Please draw the body of a 400 W servo motor, used three times in each robot arm: 6,000 a year.

The mounting face is z = 0, and the shaft points to +z. The motor centres in a 34 mm bore, at least 4 deep, and is held by four M4 on a 70 mm circle, at the corners. The stator is a steel ring, 60.08 across, from z = -12 to -44, with windings 56 across and up to 3 mm past each end. It must pass on 1.27 Nm and its heat, also when 100 K above room temperature. The front bearing, 30 x 7, has its back face at z = -8 and must slide freely, with 0.8 mm for a spring washer in front of it. Ahead of that sits a shaft seal, 26 x 4, from z = 0 to 4. At z = -50 an end shield enters with a 60 mm spigot, 2 long, again with four M4 on 70. The leads leave toward +y.

Apart from the round pilot, the outline is the same clipped square all along, so the body is sawn from an extruded 6061 bar, then bored, tapped and anodised. Aluminium also leads the stator's heat to the mounting face.

The bar is 64 square. A 60 mm bore leaves 2 mm at the flats, and the corners, 78 across, have room for the M4 threads at both ends.

The stator is shrunk into that bore with 0.08 mm of interference. Over 100 K aluminium grows 11 x 10⁻⁶ x 60 x 100 = 0.066 mm more than steel, so the ring stays tight. The bore ends in a shoulder at z = -12. Ahead of it a 57 mm relief clears the windings.

The bearing's seat is 30.01, so the outer ring can slide, and 0.8 mm deeper than the bearing for the washer. The seal's 26 mm seat opens through the pilot, which stands 4 mm proud. A 3 mm hole in the +y side, at z = -10, lets the leads out beside the windings.

CAD program (CadQuery, mm):

```python
"""Large motor housing."""

from math import radians, sqrt, tan
import cadquery as cq

PITCH = {2.5: 0.45, 3: 0.5, 4: 0.7, 5: 0.8, 6: 1, 8: 1.25, 10: 1.5}
SLIP = 0.03
FLOAT = 0.01
LEAD_IN = 0.5
WAVE_GAP = 0.8

# 1.27 Nm: 15 kPa in the air gap
side, clip = 64, 78
pilot, pilot_high = 34, 4
circle, screw = 70, 4
bearing = (17, 30, 7)  # 6903
lip, stator = 26, 60
front, overhang, stack = 8, 4, 32

housing_long = front + 2 * overhang + stack + 2
back = -housing_long
d, outer, wide = bearing


def spun(profile):
    """A profile of (radius, level) revolved about Z."""
    return cq.Workplane("XZ").polyline(profile).close().revolve(360, (0, 0, 0), (0, 1, 0))


def seat(top, floor, d):
    """A fine bore with a lead-in."""
    r = d / 2
    lead = LEAD_IN if floor > top else -LEAD_IN
    return spun([(0, top), (r + LEAD_IN, top), (r, top + lead), (r, floor), (0, floor)])


def tapped(depth, d):
    """A tapped hole with its core drill, downward from z = 0."""
    r = d / 2
    core, more = r - PITCH[d] / 2, 2 * PITCH[d]
    tip = core * tan(radians(20))
    return spun([(0, 0), (r, 0), (r, -depth), (core, -depth), (core, -depth - more), (0, -depth - more - tip)])


half, cut = side / 2, clip / sqrt(2) - side / 2
motor_corners = [(half, -cut), (half, cut), (cut, half), (-cut, half),
                 (-half, cut), (-half, -cut), (-cut, -half), (cut, -half)]

# Body and pilot spigot
housing = cq.Workplane("XY").polyline(motor_corners).close().extrude(back)
housing = housing.union(cq.Workplane("XY").circle((pilot - SLIP) / 2).extrude(pilot_high))

# Stator bore
housing = housing.cut(
    cq.Workplane("XY", origin=(0, 0, back)).circle((stator - 3) / 2).extrude(housing_long - front)
)
housing = housing.cut(seat(back, -front - overhang, stator))

# The front bearing slides in its seat, on a wave washer.
housing = housing.cut(seat(-front, wide + WAVE_GAP - front, outer + FLOAT))
housing = housing.cut(seat(pilot_high, -1.5, lip))

# Screws at the corners, front and back
front_tap = tapped(2.5 * screw, screw)
back_tap = front_tap.mirror("XY").translate((0, 0, back))
reach = circle / 2 / sqrt(2)
for x in (-reach, reach):
    for y in (-reach, reach):
        housing = housing.cut(front_tap.translate((x, y, 0))).cut(back_tap.translate((x, y, 0)))

# Cross hole into the stator bore
housing = housing.cut(
    cq.Workplane("XZ", origin=(0, side / 2, -front - 2)).circle(3 / 2).extrude(6)
)

result = housing
```
